Customers see this cover first: it closes the top of a fingertip-sized toy quadcopter. Sizes are in mm, from the centre of the circuit board's upper face, on which it rests.

- The board's edge: 9.4 radius hollows, 7.3 from the centre at mid-side; 3.3 round each motor axis.
- Motors at (±11, ±11), 4 across, tops at 3.6, with 0.7 shafts. They run warm and must not climb out.
- Propeller stems, 2 across, end at 5.5; blades sweep above 6.
- At each outer corner a springy loop stands up from below. Its window is 2.7 wide; its bar's inner face is 3.6 from the motor axis, chamfered out to 3.85 at the top, and its underside at 1.16. The cover must close on these by a push and sit without play.
- Switch: 6.7 × 2.7 × 1.4, front at x = -6. Its lever is 1.3 wide, tops out at 1.2 and slides 1.5.
- Low chips share the board. The antenna's matching parts, by the edge at +y, need room 5 wide and 0.7 high from y = 4.5 to 6.5.
- A 20 N thumb on top; 1.5 m falls.
- 200,000 needed yearly.

Looks and a 20 N thumb point to glossy ABS, injection moulded in a polished tool. The skin is a low dome, 1 mm thick, with a ridge along each arm. Taken as a flat 15 mm disc under a 10 mm thumb print, it sees about 14 MPa, which ABS bears easily.

Over each motor stands a pod whose roof is 0.1 mm above the can, so the motor can't climb. Two curved slits in it let warm air out. The pod ends at 5.3 mm, and a well 0.25 mm deep gives the propeller's stem more room.

The lugs are solid because the loops do the bending. Each is 2.4 mm wide and reaches 0.55 mm under the bar. A ramp underneath spreads the loop. On top, a 20° ledge resists a pull, and a 50° wedge behind it takes up the play as the bar rides on it. The switch lever gets a notch 4.6 mm wide and 1.4 high, 0.9 mm clear at each end of its travel.

The part in CadQuery (millimetres):

```python
"""Canopy. The board's upper face, from which the brief measures, lies at z = SEAM_Z = 10.9 here; x and y are the same."""

import math
import cadquery as cq

ROTOR_PITCH = 22
POD_R = 3.3
WAIST = 7.3  # centre to the middle of a bay
BAY_R = 9.4
SHOULDER_SWELL, ARM_SWELL = (0.22, 24, 5), (0.3, 43, 6.5)  # the rim swells where a shoulder ends and along each arm: how far, at what angle about the bay's centre, and over what angle
NECK_R = 1  # blend from a bay into a pod
ARM = ROTOR_PITCH / math.sqrt(2)  # centre to a rotor's axis
BAY_CENTRE = WAIST + BAY_R
CANOPY_WALL = 1
DRAFT = 1
SLOPE = math.tan(math.radians(DRAFT))
LEAD_IN = 0.3
BOARD_Z, BOARD_T = 10.3, 0.6
SEAM_Z = BOARD_Z + BOARD_T
SWITCH_X = -6  # front face
SWITCH_L = 6.7
SWITCH_D = 2.7
SWITCH_H = 1.4
PART_GAP = 0.2  # from a soldered part to the shell round it
MOTOR_L = 11
MOTOR_Z = 3.5
MOTOR_TOP = MOTOR_Z + MOTOR_L
CAN_EDGE_R = 0.4
CROWN_Z, CROWN_R = 15.3, 90
CANOPY_POLES = [
    ((0.05, 1.5), (0.03, 0.6), 8),  # skirt
    ((0.45, 2.4), (0.08, 1.2), 8),
    ((1.9, 2.3), (0.15, 1.8), 6),  # crease
    ((2.3, 3.4), (0.4, 2.6), 3),  # flank
    ((3.8, 4.2), (1.15, 3.4), 2),  # crest
]
FADE_ANGLE, FAN_STEP, FAN_END = 28, 3, 57  # the sections fan out from the bay's centre
RIDGE_SWELL = 0.5  # the ridge rises by this share of the arm's swell
POD_TOP = 16.2
POD_CURVE = [(3.12, 13), (2.85, 14.2), (2.62, 14.8), (2.2, 15.3), (2.05, 15.85), (1.6, POD_TOP)]
EYE_R, EYE_WELL_R, EYE_WELL_H = 0.7, 1.25, 0.25  # the shaft's hole, and the well over which the hub's stem runs
CAP_SEAT_R, CAP_SEAT_Z, CAP_ROOF_Z = 2.08, 13.4, MOTOR_TOP + 0.1  # the roof keeps the motor from climbing out
VENT_R, VENT_W, VENT_ARC, VENT_Z = 2.25, 0.55, 72, 14.25
GAP_R, GAP_W, GAP_H = 1.8, 0.45, 0.85  # air gap behind each vent
LUG_TIP, LUG_W, LUG_H = 4.15, 2.4, 0.8
LUG_RAMP, LUG_RAMP_H = 0.5, 0.7  # its lead-in starts 0.2 inside the top of the bar's
LUG_LEDGE, LUG_LEDGE_FALL = 0.3, 20  # the ledge at its tip holds against a pull; it lies clear below the loop's bar, which sinks as it swings open
LUG_WEDGE = 50  # behind the ledge its top rises steeply: the bar rides up it, takes up the play and draws both shells onto the board
WEDGE_R, WEDGE_Z = LUG_TIP - LUG_LEDGE, SEAM_Z + LUG_H + LUG_LEDGE * math.tan(math.radians(LUG_LEDGE_FALL))  # the foot of the wedge
NOTCH_W, NOTCH_H, NOTCH_R = 4.6, 1.4, 0.5
RELIEF_Y, RELIEF_W, RELIEF_H = 6.5, 5, 0.7


def on_arms(part):
    """A part that lies along x, repeated on the four arms."""
    first, *others = [part.val().moved(cq.Location((0, 0, 0), (0, 0, 1), angle)) for angle in (45, 135, 225, 315)]
    return cq.Workplane(obj=first.fuse(*others).clean())


def cut_below(part, z):
    return part.cut(cq.Workplane().box(60, 60, z, centered=(True, True, False)))


def swell(angle, far, middle, spread):
    return far * math.exp(-((abs(angle) - middle) / spread) ** 2)


def bay_rim(angle):
    """From a bay's centre to the rim that canopy, board and lower shell share."""
    return BAY_R - swell(angle, *SHOULDER_SWELL) - swell(angle, *ARM_SWELL)


def arc_slots(radius, arc, width, z, height):
    """Two curved slots with round ends, facing each other across the z axis."""
    def at(r, angle):
        return r * math.cos(math.radians(angle)), r * math.sin(math.radians(angle))

    inner, outer = radius - width / 2, radius + width / 2
    slot = (
        cq.Workplane(origin=(0, 0, z))
        .moveTo(*at(outer, -arc / 2))
        .threePointArc(at(outer, 0), at(outer, arc / 2))
        .tangentArcPoint(at(inner, arc / 2), relative=False)
        .threePointArc(at(inner, 0), at(inner, -arc / 2))
        .tangentArcPoint(at(outer, -arc / 2), relative=False)
        .close()
        .extrude(height)
    )
    return slot.mirror("YZ", union=True)


def canopy_section(angle, wall):
    """From below the rim up to the ridge of the arm. With a wall: the room inside."""
    way = cq.Vector(-math.cos(math.radians(angle)), math.sin(math.radians(angle)), 0)
    plane = cq.Plane(origin=(BAY_CENTRE, 0, 0), xDir=way, normal=way.cross(cq.Vector(0, 0, 1)))
    ridge = BAY_CENTRE / (way.y - way.x)
    poles = [cq.Vector(bay_rim(angle) - 2 * SLOPE, SEAM_Z - 1)]
    for bay, arm, power in CANOPY_POLES:
        fade = math.exp(-(angle / FADE_ANGLE) ** power)
        poles.append(cq.Vector(bay_rim(angle), SEAM_Z) + cq.Vector(arm) + (cq.Vector(bay) - cq.Vector(arm)) * fade)
    crown = CROWN_Z + RIDGE_SWELL * swell(angle, *ARM_SWELL)
    poles += [cq.Vector(u, crown - (plane.origin + way * u).Length ** 2 / (2 * CROWN_R)) for u in ((poles[-1].x + ridge) / 2, ridge)]
    if wall:
        runs = [(b - a).normalized() for a, b in zip(poles, poles[2:])]
        poles = [
            poles[0] + cq.Vector(wall, 0),
            *(p + cq.Vector(r.y, -r.x) * wall for p, r in zip(poles[1:], runs)),
            poles[-1] - cq.Vector(0, wall),
        ]
    # the cubic B-spline of these poles, given by its points at the knots 0 to 5 and its end tangents
    a, b, c, d, e, f, g, h = poles
    knots = [
        a,
        b * (1 / 4) + c * (7 / 12) + d * (1 / 6),
        (c + d * 4 + e) * (1 / 6),
        (d + e * 4 + f) * (1 / 6),
        e * (1 / 6) + f * (7 / 12) + g * (1 / 4),
        h,
    ]
    return (
        cq.Workplane(plane)
        .spline(knots, tangents=[(b - a) * 3, (h - g) * 3], parameters=[0, 1, 2, 3, 4, 5], scale=False)
        .lineTo(ridge, a.y)
        .close()
        .val()
    )


def canopy_arm(wall=0):
    """A quarter of the dome with its shoulders and ridge, lying along x: one half is lofted, the other mirrored."""
    turn = cq.Location((0, 0, 0), (0, 0, 1), -45)
    half = cq.Solid.makeLoft([canopy_section(angle, wall).moved(turn) for angle in range(0, FAN_END + 1, FAN_STEP)])
    return cut_below(cq.Workplane(obj=half), SEAM_Z - 0.8).mirror("XZ", union=True)


def canopy_lug():
    """A ramp below, which cams the loop open; above, a ledge that holds it and a wedge on which it draws tight."""
    root, top = POD_R - CANOPY_WALL / 2, SEAM_Z + LUG_H
    return (
        cq.Workplane("XZ")
        .polyline([
            (root, SEAM_Z), (LUG_TIP - LUG_RAMP, SEAM_Z), (LUG_TIP, SEAM_Z + LUG_RAMP_H), (LUG_TIP, top),
            (WEDGE_R, WEDGE_Z), (root, WEDGE_Z + (WEDGE_R - root) * math.tan(math.radians(LUG_WEDGE))),
        ])
        .close()
        .revolve(360, (0, 0, 0), (0, 1, 0))
        .intersect(cq.Workplane().box(2 * LUG_TIP, LUG_W, POD_TOP, centered=(False, True, False)))
    )


def in_neck(edge):
    """Whether an edge lies where a bay runs into a pod."""
    x, y, z = edge.positionAt(0.5).toTuple()
    return ARM - POD_R < x < ARM and abs(y) > 0.1 and SEAM_Z < z < MOTOR_TOP


def canopy_skin():
    # the pod: a beehive with a collar on top
    pod = (
        cq.Workplane("XZ", origin=(ARM, 0, 0))
        .spline([(POD_R + 0.02, SEAM_Z - 0.8), (POD_R, SEAM_Z), *POD_CURVE], tangents=[(-SLOPE, 1), (-1, 0.1)])
        .lineTo(0, POD_TOP)
        .lineTo(0, SEAM_Z - 0.8)
        .close()
        .revolve(360, (0, 0, 0), (0, 1, 0))
    )
    quarter = canopy_arm().union(pod).edges().filter(in_neck).fillet(NECK_R)
    quarter = cut_below(quarter, SEAM_Z).union(canopy_lug().translate((ARM, 0, 0)))
    return on_arms(quarter)


def canopy_room():
    """What the canopy covers, from 1 below the seam: the chips, the switch and the motors' heads."""
    pod = (
        cq.Workplane("XZ")
        .polyline([
            (0, SEAM_Z - 1), (POD_R - CANOPY_WALL + SLOPE, SEAM_Z - 1), (POD_R - CANOPY_WALL - 3 * SLOPE, CAP_SEAT_Z - 2 * LEAD_IN), (CAP_SEAT_R + SLOPE, CAP_SEAT_Z),
            (CAP_SEAT_R, CAP_ROOF_Z - LEAD_IN), (CAP_SEAT_R - LEAD_IN, CAP_ROOF_Z), (EYE_R + SLOPE, CAP_ROOF_Z), (EYE_R, POD_TOP), (0, POD_TOP),
        ])
        .close()
        .revolve(360, (0, 0, 0), (0, 1, 0))
        # air gaps over the can, which open into the vents
        .union(arc_slots(GAP_R, VENT_ARC, GAP_W, CAP_ROOF_Z - CAN_EDGE_R, GAP_H))
    )
    # notch for the knob
    notch = (
        cq.Workplane("YZ", origin=(SWITCH_X, 0, SEAM_Z))
        .rect(NOTCH_W, 2 * NOTCH_H)
        .extrude(-3)
        .edges("|X")
        .fillet(NOTCH_R)
    )
    # pocket for the switch behind it
    pocket = (
        cq.Workplane(origin=(SWITCH_X + SWITCH_D / 2, 0, SEAM_Z - 1))
        .rect(SWITCH_D + 2 * PART_GAP, SWITCH_L + 2 * PART_GAP)
        .extrude(1 + SWITCH_H + PART_GAP / 2)
        .edges("|Z")
        .fillet(PART_GAP)
    )
    # relief for the antenna's matching parts
    relief = (
        cq.Workplane(origin=(0, RELIEF_Y - 1, SEAM_Z - 1))
        .rect(RELIEF_W, 2)
        .extrude(RELIEF_H + 1)
        .edges("|Z")
        .fillet(LEAD_IN)
    )
    quarter = canopy_arm(CANOPY_WALL).union(pod.translate((ARM, 0, 0)))
    return on_arms(quarter).union(notch).union(pocket).union(relief)


def canopy_vents():
    """Two curved slits round each collar, over the motor's rim, and the well in the collar."""
    well = cq.Workplane(origin=(0, 0, POD_TOP - EYE_WELL_H)).circle(EYE_WELL_R).extrude(EYE_WELL_H + 0.5)
    vents = arc_slots(VENT_R, VENT_ARC, VENT_W, VENT_Z, POD_TOP - VENT_Z + 0.5).union(well)
    return on_arms(vents.translate((ARM, 0, 0)))


result = canopy_skin().cut(canopy_vents()).cut(canopy_room())
```
